Plain bearing for the knuckle shafts of a robotic hand.

- Seat: a 6.0 mm reamed hole through a steel cheek, 1.9 mm thick, open on both sides.
- Shaft: hardened and ground, 4.00 mm in diameter, swinging through up to 105°.
- A part on the shaft turns 0.05 mm from the cheek's inner face, so nothing may stand out there.
- Load: up to 280 N across the shaft, near standstill.
- Greased at assembly, dry indoor air, some dust.
- 200 a year.

Slow swinging under 280 N suits a plain bearing; a 6 mm seat round a 4 mm shaft leaves no room for a standard ball bearing. Phosphor bronze on a hardened shaft takes the load and tolerates poor greasing.

The cheek alone offers 1.9 mm of length. A flange of 7.2 x 0.6 mm on the outside raises that to 2.5 mm, so the pressure is 280 / (4 x 2.5) = 28 MPa. The flange also sets the depth when the bush is pressed in, and its inner end comes flush with the cheek.

The outside is 6.02 mm, for a press of 0.02 mm, with a small chamfer to lead it in. Pressing closes the bore by about as much, so I ream it to 4.04 mm and expect 0.02 mm of running play. The part is turned from bar in one chucking.

The model, in CadQuery:

```python
"""Large bush."""

import cadquery as cq

GUIDE_CHAMFER = 0.15
PRESS = 0.02
BUSH_D, BUSH_W, FLANGE_D, FLANGE_W, BUSH_PLAY = 6, 2.5, 7.2, 0.6, 0.04  # 28 MPa with 280 N across the 4 mm shaft

journal = 4

result = (
    cq.Workplane("XY")
    .circle((BUSH_D + PRESS) / 2)
    .extrude(BUSH_W - FLANGE_W)
    .faces(">Z")
    .edges()
    .chamfer(GUIDE_CHAMFER)
    .faces("<Z")
    .workplane()
    .circle(FLANGE_D / 2)
    .extrude(FLANGE_W)
    .faces(">Z")
    .workplane()
    .hole(journal + BUSH_PLAY)
)
```
